Sheet-steel side panels close the base of a router, and each of their corners needs a fixing point on the welded frame. The panel is 1.5 mm thick and weighs about 2.7 kg; its inner face lies 7.5 mm inside the outer face of the legs, and its M5 button-head screw sits 22 mm from the side of the leg or post next to it. The panel's edge stops 2 mm short of that side. Owners take the panels off for service and can reach only the outside. Count on a 200 N kick at one screw. Sixteen are used in each machine, 4800 a year, and they are painted with the frame.

Since nobody can hold a nut behind the panel, the thread belongs in the part. A 5 mm plate gives M5 six turns, enough for a screw that is undone now and then, and saves a weld nut.

The plate is 35 x 30 mm in S235, welded by one short end to the side of the leg or post. The fillet runs along the back and up both edges of the plate; the front stays free of weld, since a bead wider than 2 mm there would hold the panel off. The hole is 22 mm from that end, as the panel asks, which leaves 13 mm beyond it. A 200 N kick at the screw bends the plate at the weld with 4.4 N m; on 30 x 5 mm that is 35 MPa. The weld carries more, since the kick pulls at the open front: a 3 mm fillet, 2.1 mm in the throat, along the 30 mm back and the two 5 mm edges has a section modulus of 32.5 mm³ at the front, so it sees 135 MPa, where about 200 MPa is allowed on S235. The fillet must therefore run the full height of both edges.

It is laser-cut flat, then drilled and tapped before welding. With 4800 a year, a flat blank with one hole and no bend keeps the handling short.

The part in build123d (millimetres):

```python
"""Skirt lug. The origin is on the screw's axis, in the face that the panel lies on; x points to the leg or post, z out of the machine."""

from build123d import *

HANGING = (Align.CENTER, Align.CENTER, Align.MAX)
PITCH = {3: 0.5, 4: 0.7, 5: 0.8, 6: 1, 8: 1.25, 10: 1.5, 16: 2}
LUG_T = 5
SKIRT_LUG = (35, 30)
SKIRT_SCREW_IN = 22


def bore(d, depth, lead_in=0):
    """A flat-bottomed hole down from each active place."""
    Cylinder(d / 2, depth, align=HANGING, mode=Mode.SUBTRACT)
    if lead_in:
        Cone(d / 2, d / 2 + lead_in, lead_in, align=HANGING, mode=Mode.SUBTRACT)


def thread(m, depth, blind=False):
    bore(m, depth)
    if blind:
        bore(m - PITCH[m], depth + 3 * PITCH[m])


with BuildPart() as lug:
    with Locations((SKIRT_SCREW_IN - SKIRT_LUG[0] / 2, 0)):
        Box(*SKIRT_LUG, LUG_T, align=HANGING)
    thread(5, LUG_T)

result = lug.part
```
